- Closes the front of a battery cartridge. A handle on it is pulled with 250 N, and leads with 100 N. 30,000 a year.
- Datum, mm: x mid-width, y front face (inward positive), z underside.
- Tray: inner sides x ±100.3, floor z 1.2; 3.4 holes at y 7, sides z 7.2 and 64, floor x -60, -8, 78. Behind the panel, its sides turn in as ledges, underside z 72.8, and up again, with inner faces at x -89 and 84.
- Handle: 3.4 holes at x -94.6 and -4.1, z 24.9 and 40.1; strap's inner face y -11.7. Fingers need 15 behind it.
- A row of blocks presses with 157 N on a 56 x 40 area at x -55, z 37, y 6.
- A second row presses with another 157 N through a bulkhead, whose five ribs, 2.4 thick, stand on the wall's inner face at x 4, 24, 44, 62 and 93. They rise from z 2.4 to 40.4 (the outer two) and 20.4.
- Cable plate: three hooks, 6 wide, 1.2 thick, slide 3 to the right and end at x 19.5 and 58.3 (z 13.4) and 37.8 (z 57). M4 screw at x 5, z 50.3. Its lead clamp fills x 26.5 to 46.9, z 24.8 to 40.2.
- Lid: underside z 77.8; M3 screw at x -52, y 8.2. Its side skirts reach down past the wall's top, with inner faces at x -90.8 and 85.8.
- Gas must escape; a 12 mm finger must not enter.

The strap alone leaves 11.7 mm for fingers. A recess 4.8 mm deep makes it 16.5, and its back, 66 x 44 mm, is also the stop for the row at y 6. The recess is under four sheet thicknesses deep and has 45° walls, so it can be embossed in 1.21 mm galvanised DX51D.

Flanges on all four edges stiffen the panel. The side ones tuck inside the tray with 0.25 mm to spare each side, and the top one meets the lid. The sheet would hold only about two turns of an M3 or M4 thread, so the two screw places are plain holes for clinched inserts.

Slots of 7.2 x 3.2 mm admit the 6 mm hooks, which then catch behind their right-hand edges. The 26 x 24 mm window passes the lead clamp and leaves room for the slide. Twelve 7.4 mm vents give 516 mm² and keep the finger out.

A progressive die pierces, embosses and folds it.

The model, in CadQuery:

```python
"""Front wall."""

import cadquery as cq

T = 1.21  # 18 gauge; a bend has an inside radius of one thickness
MID, BEND = T / 2, 2 * T
SIDE = 101.5
HEIGHT = 79
SHOULDER_Z = 71
UNDER_LID = HEIGHT - T
TUCK = 0.25
FLANGE = 14
LID_X = (-92, 87)
PLAY = 0.6  # between the skirts and what they cover
UPSTAND_X = (LID_X[0] + T + PLAY + MID, LID_X[1] - T - PLAY - MID)
LID_SCREW = (-52, 8.2)
VENT_D, VENT_PITCH, VENT_FIRST, VENT_STAGGER, VENT_ROWS = 7.4, 9.7, (68.7, 11.2), 6.3, 6
CORNER_HOLE, CORNER_HOLE_D = (91.3, 7.2), 3.2
RECESS_AT, RECESS, RECESS_R, RECESS_DEPTH = (-49, 35.5), (66, 44), 5, 4.8
RECESS_HOLE, RECESS_HOLE_D = (-31, 16.5), 2.4
WINDOW = (26, 24, 6)  # for the harness
HANDLE_AT = (-49.3, 32.5)
HANDLE_PITCH = (90.5, 15.2)
PLATE_X = (13.5, 62)
PLATE_Z = (15.2, 58)
PLATE_SCREW, TOP_NOTCH = (5, 50.3), (30.3, 39.3, 55.2)
TABS = [(PLATE_X[0], PLATE_Z[0], -1), (52.3, PLATE_Z[0], -1), (31.8, TOP_NOTCH[2], 1)]  # left edge, root, down or up
TAB_W, SLOT, TAB_PLAY = 3.4, (7.2, 3.2), 0.35
PLATE_SLIDE = 3
ELBOW_AT = (37.5, 32.5)
LID_THREAD = 3
PLATE_THREAD = 4
INSERT_D = {LID_THREAD: 4.2, PLATE_THREAD: 7.1}
RIVET_HOLE = 3.4
RIVET_IN, RIVET_Z = 7, (7.2, 64)
FLOOR_RIVET_X = (-60, -8, 78)


def bent(sheet, outer, inner):
    """Round a sharp fold, given the middles of its outer and inner edges."""
    return (
        sheet.edges(cq.selectors.NearestToPointSelector(outer)).fillet(BEND)
        .edges(cq.selectors.NearestToPointSelector(inner)).fillet(T)
    )


def dish(y):
    """The finger recess as a solid, its rim at y."""
    rim, floor = (
        cq.Sketch().rect(RECESS[0] + 2 * grow, RECESS[1] + 2 * grow).vertices().fillet(RECESS_R + grow)
        for grow in (RECESS_DEPTH, 0)
    )
    return (
        cq.Workplane("XZ", origin=(RECESS_AT[0], y, RECESS_AT[1]))
        .placeSketch(rim, floor.moved(cq.Location((0, 0, -RECESS_DEPTH))))
        .loft()
    )


flange, bottom = SIDE - T - TUCK - MID, T + BEND
reach = flange - 3 * MID
edge = flange + MID

# Four flanges; the lower corners are relieved rather than drawn
floor_flange = bent(
    cq.Workplane("YZ", origin=(-reach, 0, 0))
    .polyline([(FLANGE, T), (0, T), (0, SHOULDER_Z), (T, SHOULDER_Z), (T, 2 * T), (FLANGE, 2 * T)])
    .close()
    .extrude(2 * reach),
    (0, 0, T),
    (0, T, 2 * T),
)

sides = (
    cq.Workplane("XY", origin=(0, 0, bottom))
    .polyline([
        (-edge, FLANGE), (-edge, 0), (edge, 0), (edge, FLANGE),
        (edge - T, FLANGE), (edge - T, T), (T - edge, T), (T - edge, FLANGE),
    ])
    .close()
    .extrude(SHOULDER_Z - bottom)
)
half_way = (bottom + SHOULDER_Z) / 2
for s in (-1, 1):
    sides = bent(sides, (s * edge, 0, half_way), (s * (edge - T), T, half_way))

upstand = cq.Workplane("XY", origin=(UPSTAND_X[0] - MID, 0, SHOULDER_Z)).box(
    UPSTAND_X[1] - UPSTAND_X[0] + T, T, UNDER_LID - BEND - SHOULDER_Z, centered=False
)

upstand_middle = (UPSTAND_X[0] + UPSTAND_X[1]) / 2
lid_flange = bent(
    cq.Workplane("YZ", origin=(UPSTAND_X[0] + 4, 0, 0))
    .polyline([
        (0, SHOULDER_Z), (0, UNDER_LID), (FLANGE, UNDER_LID),
        (FLANGE, UNDER_LID - T), (T, UNDER_LID - T), (T, SHOULDER_Z),
    ])
    .close()
    .extrude(UPSTAND_X[1] - UPSTAND_X[0] - 8),
    (upstand_middle, 0, UNDER_LID),
    (upstand_middle, T, UNDER_LID - T),
)

wall = sides.union(floor_flange).union(upstand).union(lid_flange)

# Finger recess: its back, then its hollow; the embossing tool leaves its edges unblended
wall = wall.union(dish(T)).cut(dish(0))

# Seats for the two threaded inserts
wall = wall.cut(
    cq.Workplane("XZ").center(*PLATE_SCREW).circle(INSERT_D[PLATE_THREAD] / 2).extrude(-T)
).cut(
    cq.Workplane("XY", origin=(0, 0, UNDER_LID)).center(*LID_SCREW).circle(INSERT_D[LID_THREAD] / 2).extrude(-T)
)

# Vents, holes, the harness window and the cable plate's slots
through = -(RECESS_DEPTH + T)
vents = (
    cq.Workplane("XZ")
    .pushPoints([
        (VENT_FIRST[0] + k * VENT_PITCH + row % 2 * VENT_STAGGER, VENT_FIRST[1] + row * VENT_PITCH)
        for row in range(VENT_ROWS)
        for k in range(2)
    ])
    .circle(VENT_D / 2)
    .extrude(through)
)
corner_hole = cq.Workplane("XZ").center(*CORNER_HOLE).circle(CORNER_HOLE_D / 2).extrude(through)
recess_hole = cq.Workplane("XZ").center(*RECESS_HOLE).circle(RECESS_HOLE_D / 2).extrude(through)
handle_holes = (
    cq.Workplane("XZ").center(*HANDLE_AT).rarray(*HANDLE_PITCH, 2, 2).circle(RIVET_HOLE / 2).extrude(through)
)
window = (
    cq.Workplane("XZ")
    .center(ELBOW_AT[0] - PLATE_SLIDE / 2, ELBOW_AT[1])
    .rect(WINDOW[0], WINDOW[1])
    .extrude(through)
    .edges("|Y")
    .fillet(WINDOW[2])
)
slots = (
    cq.Workplane("XZ")
    .pushPoints([
        (x + TAB_W + TAB_PLAY - SLOT[0] / 2, z + way * (SLOT[1] / 2 - TAB_PLAY)) for x, z, way in TABS
    ])
    .rect(*SLOT)
    .extrude(through)
    .edges("|Y")
    .fillet(0.6)
)
for opening in (vents, corner_hole, recess_hole, handle_holes, window, slots):
    wall = wall.cut(opening)

side_rivets = (
    cq.Workplane("YZ", origin=(-SIDE, 0, 0))
    .pushPoints([(RIVET_IN, z) for z in RIVET_Z])
    .circle(RIVET_HOLE / 2)
    .extrude(2 * SIDE)
)
floor_rivets = (
    cq.Workplane("XY")
    .pushPoints([(x, RIVET_IN) for x in FLOOR_RIVET_X])
    .circle(RIVET_HOLE / 2)
    .extrude(3 * T)
)

result = wall.cut(side_rivets).cut(floor_rivets)
```
